The hub joins a wafer aligner's vacuum chuck to its spindle. It must come off upward for service, and static charge must pass through it. 300 a year.

Heights from the spindle's shoulder, on the chuck axis; mm.
- Spindle: Ø9.98, from the shoulder up to 14; a conical dimple in its side at 4.8.
- Lock nut below the shoulder: Ø21, top at −0.5.
- Fixed cone round it: top at −3, Ø49 outside, Ø24 bore. Dust must not fall into that bore.
- Chuck: seat at 17.5, boss Ø42, spigot Ø9.94 reaching down to 14.3; its Ø48 plate begins at 19.5. Four M2.5 threads open downward at radius 17.5, the first at 37° and 90° apart; screws 8 long, heads 1.4 high.
- Load: 0.2 N m, 700°/s, a 1.3 N wafer.

Runout at the wafer starts here, so the 10 mm bore and the chuck's seat are turned in one chucking. The bore centres both spindle and chuck spigot. Aluminium 6061 is light and conducts.

An M3 set screw with a cone point enters at 5 mm, 0.2 mm above the dimple's centre, and so draws the hub down onto the shoulder. At 5 mm radius the torque puts 0.2 / 0.005 = 40 N on it.

The foot is a skirt of 50 mm diameter, 0.5 mm above the cone. It covers the cone's top edge and bore, and its own 23 mm recess clears the nut by 1 mm all round.

Between skirt and top disc the waist is 28 mm. That leaves 13.5 mm of height, enough to bring in the chuck screws, 9.4 mm long with their heads, from the side. Holes of 3 mm through the skirt let a key reach them. The disc is 2.5 mm thick under the chuck's seat.

The model, in CadQuery:

```python
"""Hub. The holes in its skirt let a key reach the chuck's screws.

The heights in the constants are over the machine's floor, with the spindle's shoulder at 54.
The part's own z = 0 is the skirt's underside, 2.5 mm below the shoulder.
"""

import cadquery as cq

LEAD_IN = 0.3

SKIRT_D, SKIRT_Z = 50, (51.5, 55.5)
WAIST_D = 28
DISC_Z = 69
CHUCK_D, CHUCK_Z = 48, (73.5, 80.5)
BOSS_D, CHUCK_SEAT = 42, 71.5  # the chuck's boss gives its screws two diameters of thread
HUB_TOP = CHUCK_Z[0] - 0.2
SKIRT_HOLE_R, SKIRT_HOLE_ANGLE = 17.5, 37
PILOT_D = 10
HUB_SEAT, SET_SCREW_Z = 54, 59
HUB_OUTSIDE = [(SKIRT_D, SKIRT_Z[0]), (SKIRT_D, SKIRT_Z[1] - LEAD_IN), (SKIRT_D - 2 * LEAD_IN, SKIRT_Z[1]), (WAIST_D, SKIRT_Z[1]), (WAIST_D, DISC_Z), (CHUCK_D, DISC_Z), (CHUCK_D, HUB_TOP)]
HUB_INSIDE = [(23, SKIRT_Z[0]), (23, HUB_SEAT), (PILOT_D + 2 * LEAD_IN, HUB_SEAT), (PILOT_D, HUB_SEAT + LEAD_IN), (PILOT_D, CHUCK_SEAT - 0.5), (PILOT_D + 1, CHUCK_SEAT),
              (BOSS_D + 0.5, CHUCK_SEAT), (BOSS_D + 0.5, HUB_TOP)]

key_holes = (
    cq.Workplane("XY")
    .polarArray(SKIRT_HOLE_R, SKIRT_HOLE_ANGLE, 360, 4)
    .circle(3 / 2)
    .extrude(CHUCK_SEAT - SKIRT_Z[0])
)
set_screw = (
    cq.Workplane("XZ", origin=(0, WAIST_D / 2, SET_SCREW_Z - SKIRT_Z[0]))
    .circle(3 / 2)
    .extrude(WAIST_D / 2 - 4)
)

hub = (
    cq.Workplane("XZ")
    .polyline([(d / 2, z - SKIRT_Z[0]) for d, z in HUB_OUTSIDE + HUB_INSIDE[::-1]])
    .close()
    .revolve(360, (0, 0, 0), (0, 1, 0))
    .cut(key_holes)
    .cut(set_screw)
)

result = hub
```
